- Right upright of a gantry on a driverless forklift. The gantry carries a 0.9 kg mapping scanner and signal lamps, and the post is also their cable duct.
- Datum: x from the centre, y from the bulkhead's back (front is negative), z from the floor.
- Foot: just above a plastic console shoulder at z = 1,275, which it must not touch. Cables come up there at x = 365, y = -115. A foot plate on the inner side bolts to the bulkhead, whose front face is at y = -15. The plate's three M10 bolts are centred on z = 1,340.
- The top of the gantry is at z = 2,120, where a cross tube joins the inner side.
- A crossbar for the scanner joins at z 1,805 to 1,945, y -157 to -40. The scanner's cable enters it at y = -115, z = 1,875, through a grommet for a 25 mm hole.
- An emergency stop button with an M22 stem, 26 mm long, faces outward at y = -70, z = 1,405.
- Someone may pull on the top with 500 N. 12 a year.

Cables and button, not strength, size this post. A rectangular tube of 50 × 150 × 4 mm leaves 42 mm inside. The stop button's stem takes about half of that, and its lead and the other cables pass beside it. The 150 mm depth backs the whole crossbar joint.

Against a sideways pull of 500 N at the top, shared by two posts, the bending at the foot is about 195 N m, or 7 MPa. S235 is ample and welds easily.

The post is sawn from stock tube to 842 mm, from z = 1,278 to 2,120. The 3 mm gap at the foot keeps its weight off the plastic shoulder, while the open end still takes the cables straight from below.

Two holes go through one wall each: an M22 × 1.5 thread outward for the button, and a plain 25 mm hole inward for the scanner's cable, at the crossbar's mid-height.

The model, in OpenSCAD:

```openscad
// Right post.

$fn = 96;
eps = 0.01;

LEFT = [0, -90, 0];
RIGHT = [0, 90, 0];
POST_WAY = 25;
BULKHEAD_T = 15;
FACE_Y = -BULKHEAD_T;
SHOULDER_Z = 1275;
GANTRY_HALF = 390;
POST_W = 50;
POST_D = 150;
POST_WALL = 4;
POST_R = 8;
GANTRY_IN = GANTRY_HALF - POST_W;
GANTRY_Y = FACE_Y - POST_D / 2;
POST_Z = SHOULDER_Z + 3;
GANTRY_TOP = 2120;
SIDE_STOP = [-70, 1405];
CROSS_Z = 1805;
CROSS_TOP = 1945;
CROSS_MID = (CROSS_Z + CROSS_TOP) / 2;
LIDAR_Y = -115;

// A hole that goes down from a face at the given place
module bore(place, way, d, depth) {
    translate(place)
        rotate(way)
            translate([0, 0, -depth - eps])
                cylinder(d = d, h = depth + 2 * eps);
}

module rounded_rectangle(wide, high, radius) {
    offset(r = radius)
        square([wide - 2 * radius, high - 2 * radius], center = true);
}

module box_section(wide, high, wall, radius) {
    difference() {
        rounded_rectangle(wide, high, radius);
        rounded_rectangle(wide - 2 * wall, high - 2 * wall, radius - wall);
    }
}

GROMMET_SEAT = [GANTRY_IN, LIDAR_Y, CROSS_MID];

x = GANTRY_HALF - POST_W / 2;

module post() {
    difference() {
        translate([x, GANTRY_Y, POST_Z])
            linear_extrude(height = GANTRY_TOP - POST_Z)
                box_section(POST_W, POST_D, POST_WALL, POST_R);
        bore([GANTRY_HALF, SIDE_STOP[0], SIDE_STOP[1]], RIGHT, 22, POST_WALL);  // M22 x 1.5 for the stop button
        bore(GROMMET_SEAT, LEFT, POST_WAY, POST_WALL);
    }
}

post();
```
